- Holds a 400 W servo motor inside a robot's upper arm and lets its toothed belt be tightened.
- Datum: the motor's axis on its flange face; x along the belt.
- Motor: 60 mm square, pilot 50 mm across and 3 mm high, four M5 screws at 45° on a 70 mm circle, reaching 5 mm past the flange face.
- Arm: a flat seat in a pocket of 114 x 66 mm with 8.5 mm corners, level with the motor's flange face. The motor reaches into the arm through an opening in the seat, up to 76 mm long in x, and stays clear of it at either end of its slide: by 1.5 mm at its sides, and by 0.3 mm at its flange's corners, which are rounded to 81 mm across. Four M5 threads at (±46, ±16), 7.5 mm deep.
- Adjustment: 1.5 mm either way along x.
- Load: belt pull up to 200 N along x, with the arm moving.
- The motor is earthed by its own cable.
- Enclosed and dry. 100 a year.

Sliding the whole motor saves a tensioning roller, so the plate is fixed to the motor and slotted toward the arm. Four slots, 8.5 x 5.5 mm, give the M5 screws the 1.5 mm of travel each way. Clamped, they hold the 200 N belt pull by friction.

The plate is 108 x 64 mm with 9 mm corners. That leaves 3 mm at each end of the pocket, twice the travel, and 1 mm at each side, and the corners clear the pocket's 8.5 mm ones.

At 6 mm thick it takes the full 5 mm of the motor screws in its threads. A 50 mm bore goes right through and centres the motor on its pilot.

It is milled from 6061-T6 flat bar and tumbled. It gets no anodising, since the arm is closed and dry.

The model, in CadQuery:

```python
"""Elbow motor plate."""

import cadquery as cq

CLEAR = {3: 3.4, 4: 4.5, 5: 5.5, 6: 6.6, 8: 9, 10: 11}
LEAD_IN = 0.5

# the motor's flange
circle, screw, count, pilot = 70, 5, 4, 50

J3_PLATE, J3_PLATE_T, J3_PLATE_SCREWS = (108, 64), 6, (92, 32)
radius = 9

plate = (
    cq.Workplane("XY")
    .box(*J3_PLATE, J3_PLATE_T, centered=(True, True, False))
    .edges("|Z")
    .fillet(radius)
)

# The motor's pilot and screws, and the slots on which it slides to tighten the belt.
plate = (
    plate.faces(">Z")
    .workplane(origin=(0, 0, 0))
    .hole(pilot)
    .faces(">Z")
    .edges(cq.selectors.RadiusNthSelector(-1))
    .chamfer(LEAD_IN)
)
plate = (
    plate.faces(">Z")
    .workplane(origin=(0, 0, 0))
    .polarArray(circle / 2, 45, 360, count)
    .hole(screw)
)
plate = (
    plate.faces(">Z")
    .workplane(origin=(0, 0, 0))
    .rarray(*J3_PLATE_SCREWS, 2, 2)
    .slot2D(CLEAR[screw] + 3, CLEAR[screw])
    .cutThruAll()
)

result = plate
```
